At the left rear corner of a PCR cabinet, something must press the side glazing outward against a fixed flange and hold it there. Measure x left from mid-width, y forward from the rear panel, z up from the bench.

The glazing, a pane and a liner, is 9 mm thick in all. The flange backs it at x 366 and is 26 mm deep. The glazing's rear edge is at y 1.5. M4 nuts sit behind the rear panel at x 335, z 99, 183, 403 and 578, and may stray by 0.5 mm.

Keep clear of air slots that reach up to z 69, a socket panel that ends at x 318, and the hood, which starts at z 613. A shelf bracket 3 mm thick lies on the panel from z 200 to 238 and ends at x 348.

The part is inside the chamber, under 254 nm light, and is wiped with 70% ethanol. Production is 600 a year.

An angle can push on the glazing and be screwed to the rear panel at once. One leg lies on the panel from x 328 to 357. The other runs 28 mm forward along the liner and covers 26.5 mm of it, opposite the fixed flange.

Glazing and bent flanges vary, so the four screw holes are slots, 8 mm long and 5.5 mm high. An M4 screw leaves 2 mm of travel either way in its slot. The fitter pushes the frame against the liner and then tightens the screws.

The frame is 536 mm tall. It starts at z 75, above the air slots, and stops 2 mm below the hood. Where the shelf bracket crosses, the flat leg is notched with 0.5 mm of clearance above and below. At the bracket's end that would be too little: with a notch to x 348.5, the frame could give way to thick glazing by only 0.5 mm of the slots' 2 mm. So the notch runs to x 350.5, which keeps 0.5 mm clear at full travel. The forward leg runs past the notch unbroken, so the glazing is held over the frame's whole height.

It is 1.2 mm 304, which stands UV and ethanol without a coating, laser cut and folded once.

The model, in build123d:

```python
"""Left clamp frame. Angle that is pushed against the wall's liner in its slots, and screwed tight.

The origin is the brief's, but here x runs right and y to the rear, so the frame lies at negative x and y.
"""

from build123d import *

SS = 1.2
PANE, LINER = 6, 3
GLAZING = PANE + LINER
LOOSE_M4 = 5.5  # between bent pieces, whose holes stray by up to 0.5
WALL_X = 366
SPLICE_Z = 217
HOOD_Z = 613
POST_X, FRAME_X, FRAME_Z, FRAME_LEG = 335, 328, 75, 28
FRAME_ROWS = (99, 183, 403, 578)
BRACKET_HALF = 348
BRACKET_H = 34
STOP_H = 4
TRAVEL = 2  # of the frame either way, on M4 screws in its 8 mm slots
CUT = Mode.SUBTRACT


def bent(points, t, outer_radii=None):
    """Section of bent sheet: one face follows the points, and the metal lies to their right."""
    near = [Vector(p) for p in points]
    sides = [(b - a).cross(Vector(0, 0, 1)).normalized() for a, b in zip(near, near[1:])]
    far = [p + (a + b) * (t / (1 + a.dot(b))) for p, a, b in zip(near, sides[:1] + sides, sides + sides[-1:])]
    with BuildSketch() as section:
        Polygon(*far, *near[::-1], align=None)
        for k, radius in enumerate(outer_radii or [2 * t] * (len(points) - 2), 1):
            outside, inside = (near[k], far[k]) if sides[k - 1].cross(sides[k]).Z < 0 else (far[k], near[k])
            fillet(section.vertices().sort_by_distance(outside)[0], radius)
            fillet(section.vertices().sort_by_distance(inside)[0], radius - t)
    return section.sketch


side = -1

with BuildPart() as frame:
    with BuildSketch(Plane.XY.offset(FRAME_Z)):
        add(bent([(FRAME_X, 0), (WALL_X - GLAZING, 0), (WALL_X - GLAZING, -FRAME_LEG)], SS))
    extrude(amount=HOOD_Z - 2 - FRAME_Z)
    with BuildSketch(Plane.XZ):
        with Locations(*[(POST_X, z) for z in FRAME_ROWS]):
            SlotOverall(8, LOOSE_M4)
        with Locations((0, SPLICE_Z + STOP_H / 2)):
            Rectangle(2 * (BRACKET_HALF + TRAVEL) + 1, BRACKET_H + STOP_H + 1)  # notch for the shelf bracket, clear at full travel
    extrude(amount=SS, mode=CUT)

result = frame.part if side > 0 else frame.part.mirror(Plane.YZ)
```
